The motor controllers of our underwater vehicle sit in a plastic hull that insulates them. An 8 mm copper heat pipe brings their heat to the hull's wall, and this part has to pass it on to the water.

Take the flat outer face of the wall as datum. The port there is threaded M16 x 1.5, 25 mm deep, square to the face, and the pipe arrives along its axis from inside. A seal of 2 mm cord, 19 mm inside diameter, lies in the face in a groove reaching 23.7 mm across. Neighbouring fittings leave a circle of 40 mm free on the outside.

Water pressure is 2 MPa, sea or fresh. It is fitted from outside, and must come out again for service. We need 20 a year.

Heat has to cross as little metal as possible while the part stays tight at 2 MPa. Aluminium 6061 conducts well and, anodised, stands seawater. It is turned in two chuckings.

A 30 mm head, 7 mm thick, covers the seal's groove with a 3 mm land outside it. Pressure pushes it inward with 2 × π/4 × 21² ≈ 0.7 kN, which the land carries at under 3 MPa. The M16 stub is 16 mm long, with an undercut below the head so that the head can seat fully.

The pipe's bore is 8.1 mm, leaving room for heat-conducting paste. It runs through the stub and 4 mm into the head, so only 3 mm of metal separates the bore from the sea. Two 3 mm holes in the wet face take a pin key. They are 3 mm deep and 11 mm off centre, well clear of the bore, and leave no hexagon standing out into the water.

The model, in CadQuery:

```python
"""Heat plug. Screwed through the hull's wall from the water side; the heat pipe ends in its head."""

import cadquery as cq

EDGE = 0.5  # chamfer on edges and lead-ins
PIPE_BORE = 8.1
HEAT_HEAD, HEAT_STUB, HEAT_BORE, KEY_HOLES = (30, 7), (16, 16), 4, (11, 3, 3)  # the bore ends that far out in the head; holes for a face key


def hole(d, depth):
    """A drilled hole down from z = 0, with the drill's point."""
    points = [(0, 0), (d / 2, 0), (d / 2, -depth), (0, -depth - 0.3 * d)]
    return cq.Workplane("XZ").polyline(points).close().revolve(360, (0, 0), (0, 1))


def heat_plug_outline():
    """(radius, z) from the stub's end to the wet face; the head bears on the wall's outer face at z = 0."""
    (head_d, head_h), (stub_d, stub_l) = HEAT_HEAD, HEAT_STUB
    stub = [(stub_d / 2 - 1, -stub_l), (stub_d / 2, 1 - stub_l), (stub_d / 2, -3), (stub_d / 2 - 1.1, -3), (stub_d / 2 - 1.1, 0)]
    return [*stub, (head_d / 2, 0), (head_d / 2, head_h - 1), (head_d / 2 - 1, head_h)]


radius, d, depth = KEY_HOLES
bore = [(0, HEAT_HEAD[1]), (0, HEAT_BORE), (PIPE_BORE / 2, HEAT_BORE), (PIPE_BORE / 2, -HEAT_STUB[1] + EDGE), (PIPE_BORE / 2 + EDGE, -HEAT_STUB[1])]
plug = (
    cq.Workplane("XZ")
    .polyline([*heat_plug_outline(), *bore])
    .close()
    .revolve(360, (0, 0), (0, 1))
    .cut(hole(d, depth).translate((-radius, 0, HEAT_HEAD[1])))
    .cut(hole(d, depth).translate((radius, 0, HEAT_HEAD[1])))
)

result = plug
```
